On a drone's payload mount, a plate must rest on four rubber dampers and carry a hanging coupling cup, with 6 kg below it and 120 N in a 2 g landing. From the cup's axis, the dampers, 15 mm across with M3 threads, stand at x = ±36, y = ±42 mm; the cup, 62 mm across with a 22 mm bore, bolts on from below by four M3 threads on an 18 mm radius, on the x and y axes. It hangs through a 72 mm hole in a fixed plate 15 mm lower, through which the payload must not fall if the rubber tears; about 20 mm are free above, and 100 are needed a year.

All interfaces lie in one plane, so a flat plate is enough: 2 mm aluminium, laser cut with every hole in one pass. At 100 a year no tool would pay.

The plate measures 88 x 100 mm. That surrounds the damper screws by 8 mm and spans the 72 mm hole below, so torn dampers let the payload drop only onto the fixed plate.

The cup stiffens the middle. Two windows of 44 x 14 mm save weight outside it, between the dampers. They leave two strips of 22 mm at each end, which are the weakest place: 60 N x 12 mm over a section modulus of 29 mm³ gives 25 MPa, about a tenth of the yield strength. The 22 mm centre hole matches the cup's bore. Rounded corners of 8 mm spare hands and cables.

The part in FreeCAD (millimetres):

```python
"""Carrier plate."""

import math
import FreeCAD as App
import Part
from FreeCAD import Vector

CLEAR = {2: 2.4, 2.5: 2.9, 3: 3.4, 4: 4.5}
ADAPTER_T = 2
DAMPER_AT = (36, 42)
CUP_SCREW_R = 18


def polar(r, angle):
    return r * math.cos(math.radians(angle)), r * math.sin(math.radians(angle))


def corners(x, y):
    return [(x, y), (-x, y), (-x, -y), (x, -y)]


def pad(w, h, r, t, y=0):
    """A plate with rounded corners, centred on (0, y)."""
    box = Part.makeBox(w, h, t, Vector(-w / 2, y - h / 2, 0))
    upright = [e for e in box.Edges if e.BoundBox.ZLength > t / 2]
    return box.makeFillet(r, upright)


def holes(points, d, z=0, depth=20):
    return [Part.makeCylinder(d / 2, depth, Vector(x, y, z)) for x, y in points]


CUP_SCREWS = [polar(CUP_SCREW_R, 90 * k) for k in range(4)]

part = pad(2 * DAMPER_AT[0] + 16, 2 * DAMPER_AT[1] + 16, 8, ADAPTER_T)
cuts = holes(CUP_SCREWS + corners(*DAMPER_AT), CLEAR[3])
cuts += holes([(0, 0)], 22)
for s in (-1, 1):
    cuts.append(pad(44, 14, 6, ADAPTER_T, s * 37))

result = part.cut(cuts).removeSplitter()
Part.show(result)
```
